The first rotor of a two-stage 40 mm fan takes still air and hands it on, swirling, to a second rotor that turns the other way. It runs at 15,800 rpm, and the fan's design flow is 9 l/s. Heights count from the joint between the stages, toward the inlet. The duct is 37.2 mm across at zero and widens with 0.6° of draft. The motor's cup is 19 mm across, from 5.5 to 22.5 mm, and fixed parts below it reach 4.5 mm. A finger guard's outer face is at 33 mm, and the blades must stay 10 mm from it. The air may reach 60 °C. Balancing can only add weight, since we don't machine mouldings. Yearly need: 120,000.

At 9 l/s, between a 22 mm hub and the duct, the air moves at about 12.5 m/s. The blade moves at 24.8 m/s at 15 mm radius, so the leading edge is set at atan(12.5/24.8) = 27°. The blade then curves to 65°, which gives the second rotor swirl to recover.

Five blades wrap 60° each, 300° in all. They don't overlap along the axis, so a two-plate mould releases them without slides. They end at about 22.6 mm, 10.4 mm from the guard's outer face.

PBT-GF30 V0 is stiff enough at 60 °C. The tips run at 30 m/s, and density times speed squared is only about 1.5 MPa.

The hub's bore is 19.25 mm. Ten ribs, crushed by 0.045 mm, centre it on the cup, its floor squares it, and glue fills the rest. Ten pockets on top take balancing putty; the gap at the rim gives the second plane.

CAD program (CadQuery, mm):

```python
"""Inlet impeller."""

import cadquery as cq
from math import atan, cos, pi, radians, sin, tan

DRAFT = 0.6
INLET_L = 32
HUB_D = 22
BASE_T = 3
CUP_D = 19
CUP_Z = 5.5
INLET_HUB = 24
HUB_TOP = 1.5
HUB_DRAFT = 1
INLET_BLADES = (5, 65, 27, 60)  # count; at MEAN_R, the lower and the upper edge's angle from the plane of rotation; angle of wrap
TIP_D, MEAN_R, BLADE_Z, BLADE_EDGE, SHUT_OFF = 36.5, 15, 6, 0.7, 2
BLADE_SECTIONS = [(8.2, 1.6), (20, 1.2)]  # distance from the axis, thickness
CUP_BORE, RIB_R, RIB_L, CRUSH = 19.25, 0.6, 3.5, 0.045  # the hub's floor squares it on the motor's cup, ribs centre it, and glue fills the gap
PUTTY_D, PUTTY_R, PUTTY_DEPTH = 2.6, 7, 0.6  # pockets for balancing


def blade_line(blades, x, thickness, sides):
    """A line of a blade's section at x from the axis, from the lower edge to the upper; the camber is an arc, and the nose is at its flat end.
    sides: where the line lies at each edge, from 1 on the upper face to -1 on the lower."""
    low, high, wrap = map(radians, blades[1:])
    hand, camber_r, line = 1 if low > high else -1, MEAN_R * wrap / (sin(high) - sin(low)), []
    for k in range(13):
        u = (1 - cos(pi * k / 12)) / 2
        angle, from_nose = low + u * (high - low), 1 - u if hand > 0 else u
        turn = camber_r * (sin(angle) - sin(low)) / MEAN_R - wrap / 2
        r, swell = x / cos(turn), sin(pi * from_nose ** 0.65)
        pitch = atan(tan(angle) * MEAN_R / r)
        off = (sides[0] + u * (sides[1] - sides[0])) * (BLADE_EDGE + (thickness - BLADE_EDGE) * swell) / 2
        line.append(cq.Vector(hand * x * tan(turn - off * sin(pitch) / r), BLADE_Z + camber_r * (cos(low) - cos(angle)) + off * cos(pitch)))
    return line


def make_blade(blades):
    sections = []
    for x, thickness in BLADE_SECTIONS:
        upper, lower = (blade_line(blades, x, thickness, (side, side)) for side in (1, -1))
        sections.append(
            cq.Workplane("YZ", origin=(x, 0, 0))
            .spline(upper)
            .lineTo(lower[-1].x, lower[-1].y)
            .spline(lower[::-1])
            .close()
            .val()
        )
    blade = cq.Workplane(obj=cq.Solid.makeLoft(sections, True))
    return blade.intersect(cq.Workplane("XY").cylinder(2 * INLET_L, TIP_D / 2))


def under_blade(blades):
    """The room under one blade, between two walls that lean out from its edges."""
    sections = []
    for x, thickness in BLADE_SECTIONS:
        line = blade_line(blades, x, thickness, (0.9, -0.9))
        ends = [line[k] + (line[near] - line[k]).normalized() * 0.02 for k, near in ((0, 1), (-1, -2))]
        feet = [(p.x + (p.y - BASE_T) * tan(radians(SHUT_OFF)) * (1 if p.x > 0 else -1), BASE_T) for p in ends]
        sections.append(
            cq.Workplane("YZ", origin=(x, 0, 0))
            .spline([ends[0], *line[1:-1], ends[1]])
            .lineTo(*feet[1])
            .lineTo(*feet[0])
            .close()
            .val()
        )
    return cq.Workplane(obj=cq.Solid.makeLoft(sections, True))


def crush_rib(length):
    """A round rib along z with a pointed nose at z = 0."""
    return (
        cq.Workplane("XZ")
        .polyline([(0, 0), (RIB_R / 3, 0), (RIB_R, 1), (RIB_R, length), (0, length)])
        .close()
        .revolve(360, (0, 0), (0, 1))
    )


top = INLET_HUB
blades = INLET_BLADES

blade, under, rib = make_blade(blades), under_blade(blades), crush_rib(RIB_L + 0.3)
flank = (  # under each blade the hub's draft runs the other way
    cq.Workplane("XY", origin=(0, 0, CUP_Z))
    .circle(HUB_D / 2 + 0.05)
    .extrude(top - CUP_Z, taper=-HUB_DRAFT)
    .intersect(under)
    .union(blade)
)
flanks = (
    cq.Workplane("XY")
    .polarArray(0, 0, 360, blades[0])
    .eachpoint(lambda loc: flank.val().moved(loc), True)
)
bore = (
    cq.Workplane("XY", origin=(0, 0, top - HUB_TOP))
    .circle(CUP_BORE / 2)
    .extrude(-top, taper=-DRAFT)
)
ribs = (
    cq.Workplane("XY", origin=(0, 0, top - HUB_TOP - RIB_L))
    .polarArray(CUP_D / 2 - CRUSH + RIB_R, 0, 360, blades[0] * 2)
    .eachpoint(lambda loc: rib.val().moved(loc), True)
)
pockets = (
    cq.Workplane("XY", origin=(0, 0, top))
    .polarArray(PUTTY_R, 0, 360, blades[0] * 2)
    .circle(PUTTY_D / 2)
    .extrude(-PUTTY_DEPTH)
)
impeller = (
    cq.Workplane("XY", origin=(0, 0, CUP_Z))
    .circle(HUB_D / 2)
    .extrude(top - CUP_Z, taper=HUB_DRAFT)
    .faces(">Z")
    .edges()
    .fillet(0.8)
    .union(flanks)
    .cut(bore)
    .union(ribs)
    .cut(pockets)
)

result = impeller
```
